- One of eight rollers that squeeze the silicone tubes of a peristaltic pump and push the liquid along.
- It runs directly in 3.00 mm reamed holes through two bronze flanges, greased. The flanges are 7 mm thick, with their inner faces 74 mm apart. The holes lie 9.98 mm from the rotor's axis, 45° apart.
- Eight tubes, 3 mm outside with 0.95 mm walls, cross it at 9 mm pitch, 63 mm from first to last. They lie on a bed of 14.5 mm radius about the rotor's axis, and the roller must leave 1.52 mm there, evenly over all eight.
- Load: 6.4 N a tube, 51 N in all.
- The rotor turns at up to 108 rpm, and the tubes make the roller spin.
- The bearing housings begin 2 mm outside the flanges.
- Reagent may reach it if a tube splits.
- 2,400 a year.

All eight tubes must close alike, so the roller has to be straight, stiff and true to its journals. It is stainless 303: ground 6 mm bar held in a collet, with a journal turned on each end. The ground surface stays as the working face.

- **Diameter:** 14.5 − 1.52 − 9.98 = 3.0 mm radius.
- **Sag:** 51 N spread over an 80 mm span bends it by 5FL³/384EI = 0.03 mm, 2% of the gap. A 5 mm roller would sag about twice as much.
- **Journals:** 2.96 mm, for 0.04 mm of running play. At the shoulder, 25.6 N x 3.2 mm on 2.5 mm³ gives 32 N/mm².
- **Length:** the body is 73.6 mm long, 0.2 mm short of each flange, so its shoulders keep it in place without clips. The journals run 6 mm deep in the flanges and end 1 mm inside their outer faces, clear of the housings.
- **Edges:** 0.3 mm chamfers.

The part in OpenSCAD (millimetres):

```openscad
// Roller.

$fn = 96;

roller_d = 6;
journal_d = 3;
rotor_half = 37;
flange_t = 7;
chamfer = 0.3;

// Rod centred on the origin, with both ends chamfered
module rod(d, half) {
    r = d / 2;
    rotate_extrude()
        polygon([
            [0, -half],
            [r - chamfer, -half],
            [r, -half + chamfer],
            [r, half - chamfer],
            [r - chamfer, half],
            [0, half]
        ]);
}

union() {
    rod(journal_d - 0.04, rotor_half + flange_t - 1);
    rod(roller_d, rotor_half - 0.2);
}
```
